- Four of these hold a loop handle off the upright carrier of a swinging column, so that fingers fit behind it.
- Datum: the carrier's side face, which is 30 mm deep with 3 mm corner radii. The part stands square on the middle of it.
- The handle is a 10 mm round rod running parallel to the carrier. Its near side is 25 mm from the face.
- Each side of the loop has two supports, 362 mm apart, and runs on 152 mm past each.
- The hand pulls with up to 60 N. At the end of the loop, that puts 60 × (362 + 152)/362 = 85 N on the nearest support, in any direction across it.
- Carrier and handle are both of stainless steel 316L. The joints are permanent and get wiped with 70% ethanol; salt buffer may splash them.
- 400 a year.

This only has to bridge 25 mm and carry 85 N, so it is a plain length of bright round rod, sawn square and tumbled to take off the burrs. It is 316L like both its neighbours, so it welds to them and resists the salt equally.

The diameter is 8 mm. The load acts at the handle's centreline, 30 mm from the carrier, so the root sees 85 × 30/50 = 51 MPa, well below yield.

A thicker rod would make a worse joint. A flat end of 8 mm against the 10 mm handle leaves a gap that opens to 2 mm at its edges, which the weld can fill. At 10 mm the gap would reach 5 mm and the end would have to be hollowed to fit. At the carrier, 8 mm leaves 8 mm of flat on each side for the weld.

CAD program (FreeCAD, mm):

```python
"""Standoff."""

import FreeCAD as App
import Part
from FreeCAD import Vector

CARRIER_W = 60
HANDLE_D = 10
HANDLE_W = 120
STANDOFF_D = 8
STANDOFF_L = (HANDLE_W - HANDLE_D - CARRIER_W) / 2

result = Part.makeCylinder(STANDOFF_D / 2, STANDOFF_L)
Part.show(result)
```
